Three times along a robot's inner harness, a two-part clamp has to hold the lines so that no twist or pull reaches a plug. This is the fixed half; 600 a year.

Put the origin on the harness's centreline. A split rubber grommet wraps the lines: 26.5 mm across at its waist, 9.5 mm long between 30 mm lips. It must be squeezed. The removable half closes from +y, with two M4 screws at x = ±18.5, and stays 0.5 mm short of y = 0. The supports differ, two of sheet steel and one of plastic, but all offer M3 threads at x = ±10, y = -18, running along the harness. On the steel supports, fitters lay the harness in by hand after this half is in place; on the plastic one, the closed clamp is screwed down whole. Loads are light: the harness hangs slack and twists by up to 165° each way.

The shape is a flat profile with a half-round mouth, so it is laser-cut from 9.53 mm plate, which fills the space between the grommet's lips. 5052 is light and takes threads. No bending or mould is needed.

The mouth belongs to a 26 mm bore, 0.5 mm under the grommet's waist. The face stops 0.5 mm short of the centreline, so the two halves leave a 1 mm gap and the screws load the rubber rather than metal on metal.

The block is 46 mm wide, which leaves 2.5 mm outside the M4 threads. These are drilled and tapped 14 mm deep into the cut edge, 3.5 diameters, because they are opened at every harness repair. The body reaches down to y = -23 to take the two 3.4 mm holes for the support's screws. They are drilled too, being much narrower than the plate is thick. They lie below the mouth, so the saddle stays fixed while the other half is off, and outside the grommet's lips, so a driver reaches them with the clamp shut.

The model, in build123d:

```python
"""Clamp saddle."""

from collections import namedtuple
from build123d import *

PITCH = {3: 0.5, 4: 0.7, 5: 0.8, 6: 1.0, 8: 1.25, 10: 1.5, 12: 1.75}
CLEAR = {3: 3.4, 4: 4.5, 5: 5.5, 6: 6.6, 8: 9, 12: 14}
Holes = namedtuple("Holes", "name kind d depth places fine", defaults=[0])


def on(points, z, way=1):
    """Mouths of holes in a level face that looks up (1) or down (-1)."""
    return [Plane((x, y, z), x_dir=(1, 0, 0), z_dir=(0, 0, way)) for x, y in points]


def on_side(points, y, way=1):
    """Mouths of holes at (x, z) in an upright face that looks along +y (1) or -y (-1)."""
    return [Plane((x, y, z), x_dir=(1, 0, 0), z_dir=(0, way, 0)) for x, z in points]


GRIP_BORE = 26
GRIP_WIDTH = 46
GRIP_THICK = 9.53
GRIP_GAP = 1
SADDLE_DEPTH = 23
GRIP_SCREWS_X = (-18.5, 18.5)
SADDLE_SCREWS = [(-10, -18), (10, -18)]


def rounds(points, d, z0, z1, mode=Mode.ADD, taper=0):
    """Round bosses or bores from z0 to z1; d holds at z0."""
    with BuildSketch(Plane.XY.offset(z0)) as section:
        with Locations(*points):
            Circle(d / 2)
    extrude(section.sketch, z1 - z0, taper=taper, mode=mode)


def slab(centre, size, z0, z1, mode=Mode.ADD, taper=0, plane=Plane.XY):
    """A block or pocket from z0 to z1; size: length, width and corner radius at z0."""
    with BuildSketch(plane.offset(z0)) as section:
        with Locations(centre):
            RectangleRounded(*size) if len(size) > 2 else Rectangle(*size)
    extrude(section.sketch, z1 - z0, taper=taper, mode=mode)


def pitch_of(holes):
    return holes.fine or PITCH[holes.d]


def spare_depth(holes):
    """How much deeper a blind hole is drilled than it is tapped or reamed."""
    return 3 * pitch_of(holes) if holes.kind == "tap" else 1 if holes.kind == "ream" else 0


def core_size(holes):
    return round(holes.d - pitch_of(holes) + 0.01, 1) if holes.kind.startswith("tap") else round(holes.d - (0.2 if holes.d < 13 else 0.5), 1) if holes.kind.startswith("ream") else holes.d


def drill(*groups):
    down = (Align.CENTER, Align.CENTER, Align.MAX)
    for holes in groups:
        with Locations(*[place.location for place in holes.places]):
            if holes.kind == "sink":
                Cone(0, holes.d / 2, holes.d / 2, align=down, mode=Mode.SUBTRACT)
                continue
            Cylinder(holes.d / 2, holes.depth, align=down, mode=Mode.SUBTRACT)
            if spare_depth(holes):
                Cylinder(core_size(holes) / 2, holes.depth + spare_depth(holes), align=down, mode=Mode.SUBTRACT)


SADDLE_HOLES = Holes("clamp screws", "tap", 4, 14, on_side([(x, GRIP_THICK / 2) for x in GRIP_SCREWS_X], -GRIP_GAP / 2))
SADDLE_FOOT_HOLES = Holes("saddle screws", "through", CLEAR[3], GRIP_THICK, on(SADDLE_SCREWS, GRIP_THICK))


def clamp_half(depth, side):
    """The harness runs along z; the saddle lies on its -y side, the cap on its +y side."""
    slab((0, side * (depth + GRIP_GAP / 2) / 2), (GRIP_WIDTH, depth - GRIP_GAP / 2, 1.5), 0, GRIP_THICK)
    rounds([(0, 0)], GRIP_BORE, 0, GRIP_THICK, Mode.SUBTRACT)


with BuildPart() as saddle:
    clamp_half(SADDLE_DEPTH, -1)
    drill(SADDLE_HOLES, SADDLE_FOOT_HOLES)

result = saddle.part
```
